A stacker's welded mast stands between the two side plates of its welded frame, and on each side a gap of about 1.5 mm remains that varies from truck to truck. This part fills it before the joint is tightened. The mast's seat is a flat face 76.2 mm wide and 120 mm high, with two M16 bolts on its vertical centre line, 30 mm above and below the middle. The joint passes about 10 kN fore and aft. Two go into each truck, 240 a year.

If the bolts had to close the gap, they would bend the side plate and strain the mast. A flat shim avoids that, and its thickness can be picked at assembly from stock sheet; the nominal one is 1.52 mm.

It covers the whole seat, 76.2 by 120 mm, so the clamping force and the friction that holds the 10 kN spread over the full face. The two holes are 17.5 mm, the normal clearance for M16, and are closed all round: the shim can't work its way out while a bolt is in place. It goes in before the bolts do.

The part is only squeezed, so plain DC01 sheet will do. It is laser cut with 4 mm corners, tumbled so that no burr holds the faces apart, and zinc plated, since a thick coat of paint would creep under the bolts.

CAD program (OpenSCAD, mm):

```openscad
// Mast shim.

$fn = 96;
eps = 0.01;

T1 = 1.52;
clear = 17.5;  // M16
mast_seat = [76.2, 120];
mast_bolt_pitch = 60;
corner_radius = 4;

module pad(size, radius) {
    offset(r = radius)
        square([size[0] - 2 * radius, size[1] - 2 * radius], center = true);
}

// The profile lies in (y, z), with its thickness along x.
rotate([90, 0, 90])
difference() {
    linear_extrude(height = T1)
        pad(mast_seat, corner_radius);

    for (v = [-1, 1] * mast_bolt_pitch / 2)
        translate([0, v, -eps])
            cylinder(d = clear, h = T1 + 2 * eps);
}
```
